- Locks a tool holder in a press ram at whatever angle it is set, and forms the ram's solid stop when it retracts.
- Datum: the ram's front end face, 65 mm outside with an M50 socket.
- The holder's M50 x 1.5 stud passes through into the ram. The holder's 95 mm flange begins 10 mm ahead of the datum.
- Fixed collar on the machine: 66 mm bore, 100 mm outside, front face 9 mm behind the datum with the ram in. The stop must meet it after 3.5 mm more travel.
- A rubber ring, 71 mm bore, 80 mm outside and 8 mm thick, rides on this part and must touch the collar first, after 1 mm.
- Stop load: up to 70 kN at creep speed.
- Tightened by hand in a narrow gap. Oil mist. 300 a year.

Two jobs meet at the same place, so one turned piece does both: a thin jam nut with a stop hub behind it.

The nut is 8 mm thick, which leaves 2 mm to the holder's flange. It is 95 mm across, flush with that flange. Six slots, 8 mm wide and 4 mm deep, take a hook spanner from the side, the only way in.

The hub reaches 5.5 mm behind the ram's end face, so it meets the collar after 3.5 mm. Its 65.2 mm bore slips over the ram. At 72 mm outside it stretches the rubber ring, which stands 2.5 mm proud of it and touches first.

Between chamfers, hub and collar touch from 67 to 71 mm diameter: 70 kN / 433 mm² = 162 MPa. That calls for a strong steel, 42CrMo4. Thread and slots are cut on the end of a tube, the nut is parted off, and the hub is turned from the other side.

The part in build123d (millimetres):

```python
"""Slotted nut.

Its axis is y, positive to the rear. The origin is on its front face, 8 mm ahead of the ram's end face, which lies at y = 8.
Only RAM_Y is counted from elsewhere: from the machine's flange face, out of which the collar stands by COLLAR_L.
"""

import math
from build123d import *

REAR = (0, 1, 0)
DOWN = (Align.CENTER, Align.CENTER, Align.MAX)
EDGE = 0.5  # chamfer on turned edges and at the mouths of threads


def contour(*steps, start=0, inside=False):
    """Corners (diameter, y) of a stepped face. A step is (diameter, length), with its front and rear chamfers if they aren't EDGE."""
    sign, corners = 1 if inside else -1, []
    for k, (d, length, *chamfers) in enumerate(steps):
        front, rear = chamfers or (EDGE, EDGE)
        front *= bool(d) and (k == 0 or sign * (steps[k - 1][0] - d) > 2 * front)
        rear *= bool(d) and (k == len(steps) - 1 or sign * (steps[k + 1][0] - d) > 2 * rear)
        corners += [(d + 2 * sign * front, start), (d, start + front), (d, start + length - rear), (d + 2 * sign * rear, start + length)]
        start += length
    return list(dict.fromkeys((round(d, 3), round(y, 3)) for d, y in corners))


def bore(*steps, start=0):
    return contour(*steps, start=start, inside=True)


def polar(radius, angle, y=0):
    """A point at that angle from +x toward +z."""
    return radius * math.cos(math.radians(angle)), y, radius * math.sin(math.radians(angle))


def radial(radius, angles, y):
    """Places that look outward, with their x axis rearward along the nut's axis."""
    return [Plane(polar(radius, angle, y), x_dir=REAR, z_dir=polar(1, angle)).location for angle in angles]


def spaced(count, first=0):
    return [first + k * 360 / count for k in range(count)]


OVERRUN = 3.5  # from each end of the stroke to a solid stop; a buffer is met after 1
RAM_Y = -19
RAM_D = 65
RAM_FRONT_THREAD = (50, 1.5)
COLLAR_L = 10
STOP_D = 72
JAM_STOP_L = -COLLAR_L - OVERRUN - RAM_Y
JAM_D, JAM_T, JAM_SLOT_W, JAM_SLOT_DEPTH, JAM_ANGLES = 95, 8, 8, 4, spaced(6, 48)
JAM_OUTSIDE, JAM_INSIDE = contour((JAM_D, JAM_T), (STOP_D, JAM_STOP_L)), bore((RAM_FRONT_THREAD[0], JAM_T), (RAM_D + 0.2, JAM_STOP_L, 0, 0.3))


def half_section(outside, inside):
    return Face(Wire.make_polygon([(d / 2, y) for d, y in outside + inside[::-1]]))


with BuildPart() as nut:
    revolve(half_section(JAM_OUTSIDE, JAM_INSIDE), Axis.Y)
    with Locations(*radial(JAM_D / 2, JAM_ANGLES, JAM_T / 2)):
        Box(JAM_T, JAM_SLOT_W, JAM_SLOT_DEPTH, align=DOWN, mode=Mode.SUBTRACT)

result = nut.part
```
